- Closes the outlet block of a motor's power lead and keeps a rubber seal squeezed round four wires.
- Datum: the floor of the block's channel, at its rear end; heights run upwards.
- Block: an open-ended channel 9 mm long between two cheeks, 16.4 mm apart at the top and narrowing downwards by 0.6° a side. The cheeks are 6.7 mm high and of PBT.
- A tongue 5.5 mm long and 0.8 mm high crosses the floor, centred 4.1 mm from the rear end.
- Wires: four, 2.4 mm across, rising 4.1 mm from the rear end at ±2 and ±6 mm from the middle.
- Seal: 4.4 × 16 mm, 5.2 mm high when free; it seals at 4.5 mm.
- Splash water outside, 200 V on the wires. It is never opened again.
- 30,000 a year.

The cap has to hold rubber under pressure for good, beside live wires. I mould it in flame-retardant PBT-GF30, like the cheeks, so that it can be welded to both of them by ultrasound without screws.

It is 8.8 mm long and 6.7 mm high, level with the cheeks. Its sides taper with the channel, so it seats along its whole height. Plain sides would not weld soundly, though: they only just touch the cheeks once the cap is down, which leaves no plastic to melt. So beside the roof a rib 7 mm long and 1.2 mm high stands out from each side by 0.2 mm, which makes the cap 16.8 mm wide there. The ribs melt into the cheeks as the cap is pressed home, while the welding fixture backs the cheeks from outside. The cap starts 1.4 mm above its seat and meets the 0.8 mm tongue only after 0.6 mm of melting, so the fixture also needs a stop against the rear ends of cap and cheeks, to keep the cap in line until then.

Underneath, a room 5.6 mm long runs across the full width and drops over the tongue, which locates the cap. The roof is 1.4 mm thick: 6.7 − 1.4 − 0.8 leaves the seal its 4.5 mm. The room is longer than the seal, because squeezed rubber needs somewhere to go.

Four holes of 2.9 mm pass the wires with 0.25 mm to spare all round, so the seal, not the plastic, grips them. The front face bears two rows of shallow dimples, which need the tool's one slide.

The part in CadQuery (millimetres):

```python
"""Lead cap. Origin on the seam, at the rear face."""

import cadquery as cq

DRAFT = 0.6
CORE_AT, SHEET_T, SHEETS = 16.2, 0.5, 51
STACK = SHEETS * SHEET_T
WALL_H = 6
RING_BOARD_AT = CORE_AT + STACK + WALL_H
RING_BOARD_T = 1
BRACKET_AT = 54
BLOCK_L = 9
BLOCK_W = 19
BLOCK_H = 12
BLOCK_SEAM_H = 5.3
DIMPLE_PITCH = 6.2
WIRE_D = 2.4
WIRE_PITCH = 4
WIRE_AT = RING_BOARD_AT + RING_BOARD_T + WIRE_D / 2
WIRE_Y = dict(zip("VWUE", (WIRE_PITCH * (1.5 - k) for k in range(4))))
CAP_H = BLOCK_H - BLOCK_SEAM_H
CAP_W = 16.4
CAP_STEP = 0.2
CAP_EDGE = 0.3
CAP_ROOF = 1.4
WELD_RIB_L = 7  # clear of the cap's rounded corners
WELD_RIB_H = 1.2
WELD_RIB_OUT = 0.2  # melts into each cheek
SEAL_ROOM = 5.6

SEAL_SPOT = (WIRE_AT - BRACKET_AT, 0)


def wire_holes(z0, z1):
    return (
        cq.Workplane("XY", origin=(0, 0, z0))
        .pushPoints([(SEAL_SPOT[0], y) for y in WIRE_Y.values()])
        .circle((WIRE_D + 0.5) / 2)
        .extrude(z1 - z0, taper=DRAFT)
    )


def cap_hollows():
    """Room for the wire seal, open to the cheeks, under a roof with four holes"""
    room = (
        cq.Workplane("XY")
        .center(*SEAL_SPOT)
        .rect(SEAL_ROOM, BLOCK_W)
        .extrude(CAP_H - CAP_ROOF, taper=DRAFT)
    )
    return room, wire_holes(CAP_H - CAP_ROOF, CAP_H)


def cap_dimples():
    face = (-BLOCK_L, 0, 0)
    rounds = (
        cq.Workplane("YZ", origin=face)
        .center(0, CAP_H - 1.9)
        .rarray(DIMPLE_PITCH, 1, 3, 1)
        .circle(0.65)
        .extrude(0.8)
    )
    slots = (
        cq.Workplane("YZ", origin=face)
        .center(0, 1.7)
        .rarray(DIMPLE_PITCH, 1, 3, 1)
        .slot2D(2.8, 1)
        .extrude(0.8)
    )
    return rounds, slots


length = BLOCK_L - CAP_STEP
outline = cq.Sketch().rect(length, CAP_W).vertices().fillet(2 * CAP_EDGE)
cap = (
    cq.Workplane("XY", origin=(-length / 2, 0, CAP_H))
    .placeSketch(outline)
    .extrude(-CAP_H, taper=DRAFT)
    .faces(">Z")
    .edges()
    .fillet(CAP_EDGE)
)
# One plate through the roof forms the welding ribs on both sides
ribs = (
    cq.Workplane("XY", origin=(-length / 2, 0, CAP_H - CAP_ROOF + WELD_RIB_H))
    .rect(WELD_RIB_L, CAP_W + 2 * WELD_RIB_OUT)
    .extrude(-WELD_RIB_H, taper=DRAFT)
)
cap = cap.union(ribs)
for tool in (*cap_hollows(), *cap_dimples()):
    cap = cap.cut(tool)

result = cap
```
